Please design the pinion on a small servo motor's shaft, the first gear of a reduction. The shaft is 1.5 mm in diameter, with a flat 0.2 mm deep over its last 2.2 mm. Call the start of that flat z = 0.

The pinion drives a brass wheel at 5.3:1. The wheel has 53 teeth of module 0.3, pressure angle 20°, profile shift −0.35, and is thinned by 0.025 mm. It stands 9.45 mm away, with its teeth from z 0.4 to 1.4. Round the pinion is a room 4.5 mm across that ends at z 2.5.

The motor gives up to 12 mN·m and reaches 18,500 rpm. Its small bearings must not take any pressing force. The gears run in grease, and 30,000 are needed a year.

A ratio of 5.3 against 53 teeth fixes ten teeth. A profile shift of +0.35 strengthens their roots and, opposite the wheel's −0.35, keeps the 9.45 mm centres. The tip diameter is 3.81 mm, which leaves about 0.35 mm to the room's wall.

The tooth force is 12 mN·m / 1.5 mm = 8 N. Over a 1.0 mm face that bends the teeth at 8 / (1.0 × 0.3 × ⅓) = 80 MPa, so free-cutting brass is enough. It is turned from bar, broached and hobbed.

Since nothing may be pressed on, the bore copies the flatted shaft with 0.01 mm all round for retaining compound. The flat carries the torque. Between the 1.52 mm bore and the tooth roots, 0.47 mm of brass remains.

The length is 2.2 mm, the same as the flat, so the pinion stops at the flat's end and covers the wheel's whole face.

The part in CadQuery (millimetres):

```python
"""Motor pinion."""

import math
import cadquery as cq

STAGES = [(0.3, 10, 53, 1.0), (0.3, 12, 48, 1.5), (0.3, 12, 48, 2.0), (0.4, 13, 42, 4.3)]
SHIFT, PRESSURE_ANGLE = 0.35, 20  # the shift is plus on pinions, minus on wheels
THINNING = [0.025, 0.015, 0.01, 0.008]  # backlash of each gear, by stage: least where the output feels it most
MOTOR_PINION_L, BOND_GAP = 2.2, 0.01  # it slides onto the shaft's flat, with retaining compound
MOTOR_SHAFT_D = 1.5
MOTOR_FLAT = 0.2


def polar(radius, angle):
    return radius * math.cos(angle), radius * math.sin(angle)


def pinion_of(stage):
    return STAGES[stage][0], STAGES[stage][1], SHIFT, THINNING[stage]


def tip_d(module, teeth, shift, *_):
    return module * (teeth + 2 + 2 * shift)


def half_tooth(module, teeth, shift, thinning, radius):
    """Half the angle that an involute tooth fills at this radius."""
    pressure = math.radians(PRESSURE_ANGLE)
    there = math.acos(min(1, module * teeth / 2 * math.cos(pressure) / radius))
    thickness = module * (math.pi / 2 + 2 * shift * math.tan(pressure)) - thinning
    return thickness / (module * teeth) + math.tan(pressure) - pressure - math.tan(there) + there


def gear_outline(module, teeth, shift, thinning):
    """Involute teeth, the first on +x."""
    tip, root = tip_d(module, teeth, shift) / 2, module * (teeth / 2 - 1.25 + shift)
    start = max(root, module * teeth / 2 * math.cos(math.radians(PRESSURE_ANGLE)))
    flank = [(r, half_tooth(module, teeth, shift, thinning, r)) for r in (start + (tip - start) * k / 4 for k in range(5))]
    pitch, foot = 2 * math.pi / teeth, flank[0][1]
    outline = cq.Workplane("XY").moveTo(*polar(root, -foot))
    for k in range(teeth):
        middle = k * pitch
        rising = [polar(r, middle - a) for r, a in flank]
        falling = [polar(r, middle + a) for r, a in reversed(flank)]
        if start > root:
            outline = outline.lineTo(*rising[0])
        outline = (
            outline.spline(rising[1:], includeCurrent=True)
            .threePointArc(polar(tip, middle), falling[0])
            .spline(falling[1:], includeCurrent=True)
        )
        if start > root:
            outline = outline.lineTo(*polar(root, middle + foot))
        outline = outline.threePointArc(polar(root, middle + pitch / 2), polar(root, middle + pitch - foot))
    return outline.close()


def motor_shaft_outline(grow=0):
    """The end of the motor's shaft, its flat toward +x."""
    radius = MOTOR_SHAFT_D / 2 + grow
    flat = radius - MOTOR_FLAT
    half_chord = math.sqrt(radius**2 - flat**2)
    return (
        cq.Workplane("XY")
        .moveTo(flat, half_chord)
        .threePointArc((-radius, 0), (flat, -half_chord))
        .close()
    )


def make_motor_pinion():
    shaft = motor_shaft_outline(BOND_GAP).extrude(MOTOR_PINION_L)
    return gear_outline(*pinion_of(0)).extrude(MOTOR_PINION_L).cut(shaft)


result = make_motor_pinion()
```
